The lower half of an exoskeleton's left telescopic thigh carries the knee drive; 50 are needed a year. Measure x outward from the drive's output face, y backward, z up from the knee axis. The drive's foot ends at z 58, with M8 threads at x 18 and 43, y ±21, and two 5 mm dowels between. The upper thigh's guide spans x −11 to 63.2 and y −32.2 to 33. An M12 screw at x 38, y 0 ends 202 mm below the hip; its flanged nut has 19 mm of thread and a 17 mm spigot. Hip to knee is 380 to 460 mm. Two M8 screws at x 29 pull the part against the guide's back. A 16 mm wide steel stop dog sits at the inner side, up to z 76. A 2 mm plate, flush with the foot at y −32, closes the part's front up to z 240, and one cable enters above it; it is held with M2.5 screws at x −7.5, z 195 and at x 59.5, z 125 and 230. An M4 screw in the part's back at x 4, z 274 runs in a slot of the guide and stops the travel. A cable guard sits on the inner side with two M3 screws at y ±6, z 84. Two 6.6 mm cables must pass. Knee torque peaks at 217 Nm, 400 on the stop.

The screw's end sets the height. At 460 mm it hangs 258 mm above the knee, so a nut hung from a top at z 280 still has its full 19 mm of thread.

I mill the part from 7075-T6 and hard anodise it, as it slides. It is a box of 74 × 63 mm, open in front, with 6.5 mm sides, a 4 mm back and a 12 mm top for the nut. At 217 Nm the sides see about 20 MPa, even beside the cable openings.

The 14 mm foot's four M8 screws stand 42 mm apart, so 217 Nm puts about 2.6 kN on each. Holes in the top let a long key reach them.

The 4 mm back is too thin for the M8 clamp threads, so two 14 mm deep bosses grow inward at z 190 and 246. A slot in the foot's inner side holds the dog, secured by one M5 screw.

The model, in build123d:

```python
"""Thigh slider left. Lower thigh: a box with the knee block at its foot and the length nut at its top."""

import math
from collections import namedtuple
from build123d import *

KNEE_X, HIP_X = 211, 218               # output faces of the knee and hip housings
SLIDE_PLAY = 0.1
LEAD_IN = 0.5
DOWEL_SLIP = 0.03                      # a pair of dowels is fast in one piece; the other's holes are reamed this much larger
PITCH = {2.5: 0.45, 3: 0.5, 4: 0.7, 5: 0.8, 6: 1, 8: 1.25, 10: 1.5, 12: 1.75, 16: 1.5}
TAP_DRILL = {2.5: 2.05, 3: 2.5, 4: 3.3, 5: 4.2, 6: 5, 8: 6.8, 10: 8.5, 12: 10.2, 16: 14.5}
CLEARANCE = {2.5: 2.9, 3: 3.4, 4: 4.5, 5: 5.5, 6: 6.6, 8: 9, 10: 11}
Gear = namedtuple("Gear", "size radius lug lug_width lug_holes lug_rows dowel bearing link_circle bolt "
                          "boss boss_circle cup spigot spline spline_width spline_z spline_circle spline_bolt")
SMALL = Gear(25, 55, 58, 64, 21, (18, 43), 5, (60, 90, 13), 48, 6, 40, 30, 62, 67, 85, 10, 36, 75, 4)    # CSG-25, RB6013
LINK_Z = -6
LINK_PLATE = 12
LINK_BACK = LINK_Z - LINK_PLATE
MOTOR_LENGTH = 29
HEAD = 14
HEAD_TOP = SMALL.lug + HEAD
SLIDER_X, SLIDER_Y, SLIDER_TOP, SLIDER_WALL = (-11, 63), (-32, 33), 280, 6
LEAD_X = 31
NUT_X, NUT_WALL, NUT_HOLES = LEAD_X + HIP_X - KNEE_X, 12, (-12, 12)
THIGH_STOP = (4, 274)                                # screw in the slider's back
FACE_PLATE = 2
FACE_BOLTS = [(-7.5, 195), (59.5, 125), (59.5, 230)]
CROSS_Z = 82
GUARD_TOP = 94
GUARD_WAY = 20
GUARD_BOLTS = [(-6, 84), (6, 84)]
DOG, DOG_Z, DOG_BOLT = 16, (45.5, 76), (-10.5, 65)
CLAMP_SCREW = 8
THIGH_CLAMPS = [(29, 190), (29, 246)]
CLAMP_BOSS = 14
X, Y, Z = Vector(1, 0, 0), Vector(0, 1, 0), Vector(0, 0, 1)
CUT = Mode.SUBTRACT


def on_x(x, points):
    return [Vector(x, y, z) for y, z in points]


def on_y(y, points):
    return [Vector(x, y, z) for x, z in points]


def on_z(z, points):
    return [Vector(x, y, z) for x, y in points]


def rounding(before, corner, after):
    """Start, middle and end of the arc at a corner (u, v, radius), and its turn to the left in radians."""
    a, b, c = (Vector(p[0], p[1]) for p in (before, corner, after))
    radius = corner[2] if len(corner) > 2 else 0
    into, out = (b - a).normalized(), (c - b).normalized()
    turn = math.atan2(into.cross(out).Z, into.dot(out))
    leg = radius * math.tan(abs(turn) / 2)
    middle = b + (out - into).normalized() * (radius / math.cos(turn / 2) - radius) if radius else b
    return b - into * leg, middle, b + out * leg, turn


def outline(corners):
    """A face through corners (u, v) or (u, v, radius)."""
    corners = list(corners)
    if sum(a[0] * b[1] - a[1] * b[0] for a, b in zip(corners, corners[1:] + corners[:1])) < 0:
        corners.reverse()
    arcs = [rounding(corners[k - 1], c, corners[(k + 1) % len(corners)]) for k, c in enumerate(corners)]
    edges = []
    for (start, middle, end, _), following in zip(arcs, arcs[1:] + arcs[:1]):
        if (end - start).length > 1e-6:
            edges.append(Edge.make_three_point_arc(start, middle, end))
        if (following[0] - end).length > 1e-6:
            edges.append(Edge.make_line(end, following[0]))
    return Face(Wire(edges))


def rect(u0, u1, v0, v1, radius=0):
    return outline([(u0, v0, radius), (u1, v0, radius), (u1, v1, radius), (u0, v1, radius)])


def disc(diameter, u=0, v=0):
    return Face(Wire.make_circle(diameter / 2, Plane((u, v, 0))))


def extrude_x(sketch, x0, x1, mode=Mode.ADD):
    """Extrudes a sketch in (y, z)."""
    return extrude(Plane.YZ.offset(x0) * sketch, x1 - x0, dir=X, mode=mode)


def extrude_y(sketch, y0, y1, mode=Mode.ADD):
    """Extrudes a sketch in (x, z)."""
    return extrude(Plane.XZ.offset(-y0) * sketch, y1 - y0, dir=Y, mode=mode)


def sink(points, way, profile):
    """Cuts a hole of the profile (diameter, depth) along way at each point."""
    corners = [(0, profile[0][1]), *((d / 2, z) for d, z in profile), (0, profile[-1][1])]
    tool = Solid.revolve(Plane.XZ * outline(corners), 360, Axis.Z)
    with Locations(*[Plane(p, z_dir=way) for p in points]):
        add(tool, mode=CUT)


def drilled(points, way, diameter, depth):
    sink(points, way, [(diameter, 0), (diameter, depth)])


def bored(points, way, diameter, depth):
    """A seat with a lead-in."""
    sink(points, way, [(diameter + 2 * LEAD_IN, 0), (diameter, LEAD_IN), (diameter, depth)])


def tapped(points, way, size, depth):
    """A blind thread, drilled three pitches deeper."""
    sink(points, way, [(size, 0), (size, depth), (TAP_DRILL[size], depth), (TAP_DRILL[size], depth + 3 * PITCH[size])])


def countersunk(points, way, size, depth):
    """For an ISO 10642 head."""
    head = 2.24 * size
    sink(points, way, [(head, 0), (CLEARANCE[size], (head - CLEARANCE[size]) / 2), (CLEARANCE[size], depth)])


def motor_z(gear):
    return gear.spline_z + gear.spline_width


def lug_holes(gear):
    """Across and along the lug."""
    return [(side * gear.lug_holes, z) for side in (-1, 1) for z in gear.lug_rows]


def lug_dowels(gear):
    return [(side * gear.lug_holes, sum(gear.lug_rows) / 2) for side in (-1, 1)]


(inner, outer), (front, back), tip = SLIDER_X, SLIDER_Y, motor_z(SMALL) + MOTOR_LENGTH
bolts, dowels, face = [p[::-1] for p in lug_holes(SMALL)], [p[::-1] for p in lug_dowels(SMALL)], front + FACE_PLATE
with BuildPart() as p:
    extrude_y(outline([(LINK_BACK, SMALL.lug), (tip, SMALL.lug), (tip, HEAD_TOP), (outer, HEAD_TOP), (outer, SLIDER_TOP, 3),
                       (inner, SLIDER_TOP, 10), (inner, GUARD_TOP), (LINK_BACK, GUARD_TOP)]), front, back)
    extrude_y(rect(-30, 80, HEAD_TOP, SLIDER_TOP), front, face, CUT)
    extrude_y(rect(inner + SLIDER_WALL + 0.5, outer - SLIDER_WALL - 0.5, HEAD_TOP, SLIDER_TOP - NUT_WALL, 6.5), front, back - 4, CUT)
    for x, z in THIGH_CLAMPS:
        extrude_y(disc(CLAMP_BOSS, x, z), back - CLAMP_BOSS, back)
    drilled(on_y(back, THIGH_CLAMPS), -Y, CLAMP_SCREW, CLAMP_BOSS)
    extrude_x(rect(-13, 13, CROSS_Z - 6, CROSS_Z + 8, 5), outer - 11, outer, CUT)                         # cable openings, outer and inner side
    extrude_x(rect(-GUARD_WAY - 5, -GUARD_WAY + 5, HEAD_TOP - 3, GUARD_TOP - 1, 4.5), LINK_BACK, 2, CUT)
    extrude_x(rect(-DOG / 2 - 0.05, DOG / 2 + 0.05, 40, DOG_Z[1] + SLIDE_PLAY, 3), LINK_BACK, LINK_Z + 0.5, CUT)
    countersunk(on_y(front, [DOG_BOLT]), Y, 5, -front)
    drilled(on_z(SMALL.lug, bolts), Z, CLEARANCE[8], HEAD)
    drilled(on_z(SMALL.lug, dowels), Z, SMALL.dowel + DOWEL_SLIP, 5.5)
    drilled(on_z(SLIDER_TOP, bolts), -Z, CLEARANCE[8], NUT_WALL)                                          # for the key
    bored([(NUT_X, 0, SLIDER_TOP)], -Z, 17, NUT_WALL)
    drilled([(NUT_X + x, 0, SLIDER_TOP) for x in NUT_HOLES], -Z, 3, NUT_WALL + 1)
    tapped(on_y(face, FACE_BOLTS), Y, 2.5, 8)
    tapped(on_y(back, [THIGH_STOP]), -Y, 4, 11)
    drilled(on_x(LINK_BACK, GUARD_BOLTS), X, 3, 14)

result = p.part
```
